Each rotor drive of a camera quadcopter needs a cover that keeps fingers and grass out and lets about 6 W of motor heat escape. We need 200,000 a year, for outdoor use.
Take the rotor axis at the seam as datum, x outward. The shell below is round, 23 mm in radius about x = −1.5, with a 28 mm neck inboard and a lip 1.2 mm high set in 1.55 mm from its edge, but left out at the outer end for 9 mm on each side of y = 0. Thread-forming 2 mm screws, which reach 6.5 mm above the seam, come up at x = −36.7 and 17.6. The body's back ends at x = −46.7, leaning 3 degrees. Inside, a gear wheel of 29.1 mm turns between heights 15.6 and 19, and its 7 mm sleeve rises to 29.6. The propeller starts at 30. The motor shaft ends at x = −16.75, height 19.8. Two guard pegs, 2.6 mm wide and 2.9 mm high, enter at y = ±7 on the seam.

Heat and fingers pull against each other, so I use several narrow openings: four windows 8 mm wide, each split by a bar, and six gills 1.4 mm wide. The windows start 12 mm above the seam and run up over the shoulder. With sides leaning 3 degrees, the cavity steel can then close on the core from above, and the ABS moulding needs no slides.

The wall is 1.3 mm, which leaves 0.25 mm to the shell's lip. The roof lies at 27 mm, clear of wheel and motor shaft, and two stepped collars rise to 29.3 mm, still under the propeller. Their 9 mm hole leaves about 1 mm round the turning sleeve.

The outer screw boss is the tight spot. I make it narrow and run it into the wall, so that its inner side stays about 1 mm from the wheel's teeth. Notches at the seam pass the guard's pegs. The inboard edge leans like the back's, with a 0.2 mm gap. Without bars, the windows would stop an adult's finger but not a small child's: they widen from 8 mm at the sill to 9.2 mm at the top, and the wheel's teeth turn about 5 mm behind them. So each window has an upright bar down its middle, 2.8 mm wide at the sill and narrowing upward by 3 degrees a side. It leaves two slots, 2.6 mm wide at the sill and just under 4 mm at the top, too narrow for a small child's finger. The bars take about a quarter of the windows' area, so the motor's temperature must be measured with them in place. Single blades of grass can still get in, which remains a weak spot.

The model, in build123d:

```python
"""Pod cover."""

import math
from functools import cache
from build123d import *

SPAN = 264  # between neighbouring rotors
ARM = SPAN / math.sqrt(2)
ARMS = (-45, 45, 135, 225)  # near right, far right, far left, near left
WALL = 1.3
DRAFT = 0.7
SHUT_DRAFT = 3
WAIST, WAIST_SWEEP, NECK, POD_R = 57, 12, 142, 23
POD_CENTRE = ARM - 1.5
COVER_SEAM, COVER_GAP = 140, 0.2
DOME, KEEL, DRUM = (0.42, 0.8, 0.92, 0.52), (0.5, 0.92, 1, 0.58), (0.66, 0.8, 1, 0.62)
BACK_ROWS = ((0, WAIST, 29, DOME), (70, 24, 25, DOME), (94, 22, 19, DOME), (120, 14.5, 15, DOME), (NECK, 14, 12, DOME))
COVER_ROWS = ((NECK, 14, 12, DOME), (151, 14, 12, DOME), (158, 19, 27, DRUM), (170, POD_R, 27, DRUM), (POD_CENTRE, POD_R, 27, DRUM))
KEEL_ROWS = ((0, WAIST, -22, KEEL), (70, 24, -21, KEEL), (94, 22, -16, KEEL), (120, 14.5, -12, KEEL), (NECK, 14, -12, KEEL))
BOWL_ROWS = ((NECK, 14, -12, KEEL), (151, 14, -12, KEEL), (158, 19, -19, KEEL), (170, POD_R, -19, KEEL), (POD_CENTRE, POD_R, -19, KEEL))
POD_TOP = COVER_ROWS[-1][2]
PILOT = 1.6
BOSS = 4.2
COVER_WELLS = (150, ARM + 17.6)
GILLS, GILL_WIDE, GILL_TURN = ((163, 11.5, 11), (158, 9.8, 9.5), (153, 8.2, 8)), 1.4, 18  # station, inner end, sill
WINDOW_ANGLES, WINDOW_WIDE, WINDOW_IN, WINDOW_SILL = (74, 117), 8, 17.3, 12
WINDOW_BAR = 2.8  # wide at the sill; the slots beside it stay under 4 mm, to keep a child's finger out
FRAME_RIB, FRAME_PITCH, FRAME_PROUD = 1.1, 10.8, (1.2, 0.6)  # ribs beside the outer windows; proud at the shoulder and at the seam
COLLARS, COLLAR_HOLE, OIL_HOLE = ((22, 1.5), (17, 2.3)), 9, 3.5  # collar: diameter, height
MODULE = 0.5
PINION_TEETH = 10
GEAR_TEETH = 57
MOTOR_X = -MODULE * (PINION_TEETH + GEAR_TEETH) / 2
GUARD_PLATE = 2.9
GUARD_PEGS = 7


def tan(degrees):
    return math.tan(math.radians(degrees))


def post(x, y, d, root, tip, draft=DRAFT):
    """A round post or core pin along z, d across at its tip."""
    high = abs(tip - root)
    plane = Plane((x, y, root), x_dir=(1, 0, 0), z_dir=(0, 0, tip - root))
    return Solid.make_cone(d / 2 + high * tan(draft), d / 2, high, plane) if draft else Solid.make_cylinder(d / 2, high, plane)


def pilot(x, y, mouth, floor):
    """The pilot hole of a thread-forming screw."""
    return post(x, y, PILOT - 0.12, mouth, floor, 0.55)


def pad(x, y, long, wide, r, root, tip, draft=DRAFT):
    """A rib, pad or pocket along z, long by wide at its tip, with corners of radius r."""
    grow = abs(tip - root) * tan(draft)
    long, wide, radius = long + 2 * grow, wide + 2 * grow, r + grow
    with BuildPart() as part:
        with BuildSketch(Plane((x, y, root))):
            if 2 * radius > min(long, wide) - 1e-6:
                SlotOverall(max(long, wide), min(long, wide), rotation=90 * (wide > long))
            elif r:
                RectangleRounded(long, wide, radius)
            else:
                Rectangle(long, wide)
        face, way = part.pending_faces[0], Vector(0, 0, tip - root)
        add(Solid.extrude_taper(face if tip > root else -face, way, draft) if draft else Solid.extrude(face, way))
    return part.part.solid()


def box(x0, x1, y0, y1, z0, z1):
    return Solid.make_box(abs(x1 - x0), abs(y1 - y0), abs(z1 - z0), Plane((min(x0, x1), min(y0, y1), min(z0, z1))))


def on_arms(shapes):
    return [shape.rotate(Axis.Z, turn) for turn in ARMS for shape in shapes]


def both_sides(shapes, plane=Plane.XZ):
    return [*shapes, *(shape.mirror(plane) for shape in shapes)]


def half_section(spine, rim, high, form, wall, ledge):
    """Control points from the spine out to the seam, sunk by the wall, and by the ledge at the seam."""
    flat, shoulder, full, flank = form
    way, wide = (rim - spine).normalized(), (rim - spine).length
    lean = tan(SHUT_DRAFT) * flank * abs(high)
    high -= math.copysign(1, high) * wall
    places = ((0, 1), (flat * wide, 1), (shoulder * wide - wall, full), (wide - lean - ledge, flank), (wide - ledge, 0))
    return [spine + way * out + Vector(0, 0, high * up) for out, up in places]


def arm_net(rows, wall, ledge):
    """Half an arm, from the waist to the neck. It leaves the waist square, so that neighbouring arms blend."""
    _, wide, high, form = rows[0]
    waist = half_section(Vector(), Vector(1, 1).normalized() * wide, high, form, wall, ledge)
    sweep = [point + Vector(WAIST_SWEEP, -WAIST_SWEEP) for point in waist]
    sweep[0] = Vector(sweep[1].X, 0, sweep[1].Z)
    return [waist, sweep, *(half_section(Vector(a, 0), Vector(a, w), h, f, wall, ledge) for a, w, h, f in rows[1:])]


def pod_net(rows, wall, ledge):
    """Half a pod, from the neck to its centre. Where it flares, the inside follows further out."""
    shifts = (0, 0.6 * wall, 1.2 * wall, 0.6 * wall, 0)
    return [half_section(Vector(a + s, 0), Vector(a + s, w), h, f, wall, ledge) for (a, w, h, f), s in zip(rows, shifts)]


@cache
def skin(side, wall=0.0, ledge=None):
    """The solid X with its four pods above (1) or below (-1) the seam; with a wall, the room inside it."""
    arm_rows, pod_rows = (BACK_ROWS, COVER_ROWS) if side > 0 else (KEEL_ROWS, BOWL_ROWS)
    arm, pod = arm_net(arm_rows, wall, ledge or wall), pod_net(pod_rows, wall, ledge or wall)
    nose = Face.revolve(Edge.make_bezier(*pod[-1]), -90, Axis((POD_CENTRE, 0, 0), (0, 0, 1)))
    sheet = Shell(on_arms(both_sides([Face.make_bezier_surface(arm), Face.make_bezier_surface(pod), nose])))
    rim = Wire([edge for edge in sheet.edges() if abs(edge.center().Z) < 1e-4])
    return Solid(Shell([*sheet.faces(), Face(rim)])).fix()


def between_necks(gap):
    """All that lies inboard of the four seams between upper shell and pod covers, which lean for draft."""
    side = 2 * (COVER_SEAM + gap - 40 * tan(SHUT_DRAFT))
    return pad(0, 0, side, side, 0, -40, 40, SHUT_DRAFT).rotate(Axis.Z, ARMS[0])


def guard_notches():
    """Where the pegs of a guard pass the wall of its pod."""
    return both_sides([pad(ARM + 19.5, GUARD_PEGS, 7, 2.9, 0, 0, GUARD_PLATE + 0.1, SHUT_DRAFT)])


def in_pod(shape, turn=ARMS[0]):
    """Brings a shape of the airframe to the axis of one rotor."""
    return shape.rotate(Axis.Z, -turn).translate((-ARM, 0, 0))


def cover_pockets():
    """Four windows, each split in two by an upright bar, and six gills."""
    slot, aside = (WINDOW_WIDE - WINDOW_BAR) / 2, (WINDOW_WIDE + WINDOW_BAR) / 4
    windows = [pad(WINDOW_IN + 6, side * aside, 12, slot, 0.6, POD_TOP + 2, WINDOW_SILL, SHUT_DRAFT).rotate(Axis.Z, turn).translate((POD_CENTRE - ARM, 0, 0))
               for turn in WINDOW_ANGLES for side in (-1, 1)]
    gills = [pad(0, 7, GILL_WIDE, 14, 0.4, POD_TOP, sill, SHUT_DRAFT).rotate(Axis.Z, GILL_TURN).translate((a - ARM, inner, 0)) for a, inner, sill in GILLS]
    return both_sides(windows + gills)


def collars(wall=0.0):
    return [post(0, 0, d - 2 * wall, POD_TOP - 3 - wall, POD_TOP + high - wall, 20) for d, high in COLLARS]


def window_frames():
    """A rib on each side of the two outer windows, from the shoulder down to the seam."""
    section = half_section(Vector(), Vector(POD_R, 0), POD_TOP, DRUM, *(-proud for proud in FRAME_PROUD))
    with BuildPart() as ribs:
        with BuildSketch(Plane.XZ):
            with BuildLine():
                Bezier(*((corner.X, corner.Z) for corner in section))
                Polyline((section[-1].X, 0), (0, 0), (0, section[0].Z))
            make_face()
        revolve(axis=Axis.Z)
        add(Part(both_sides([pad(WINDOW_IN + 4, FRAME_PITCH / 2, 12, FRAME_RIB, 0, 0, POD_TOP)])), mode=Mode.INTERSECT)
    return both_sides([rib.rotate(Axis.Z, WINDOW_ANGLES[0]).translate((POD_CENTRE - ARM, 0, 0)) for rib in ribs.solids()])


neck_x, nose_x = (a - ARM for a in COVER_WELLS)
with BuildPart() as room:
    add([in_pod(skin(1, WALL)), *collars(WALL)])
    add([post(neck_x, 0, BOSS, POD_TOP, 0), pad(nose_x + 2.5, 0, BOSS + 4.6, BOSS - 0.4, BOSS, POD_TOP, 0, 0.6)], mode=Mode.SUBTRACT)
with BuildPart() as cover:
    add([in_pod(skin(1)), *collars(), *window_frames()])
    add(box(-60, 40, -40, 40, -1, 40), mode=Mode.INTERSECT)
    add([room.part, in_pod(between_necks(COVER_GAP))], mode=Mode.SUBTRACT)
    add(cover_pockets() + [notch.translate((-ARM, 0, 0)) for notch in guard_notches()], mode=Mode.SUBTRACT)
    add([pilot(neck_x, 0, -1, 12.5), pilot(nose_x, 0, -1, 10.5)], mode=Mode.SUBTRACT)
    add([post(0, 0, COLLAR_HOLE, POD_TOP - 2, POD_TOP + 3, 1), post(MOTOR_X, 0, OIL_HOLE, POD_TOP - 8, POD_TOP + 3, 1)], mode=Mode.SUBTRACT)

result = cover.part
```
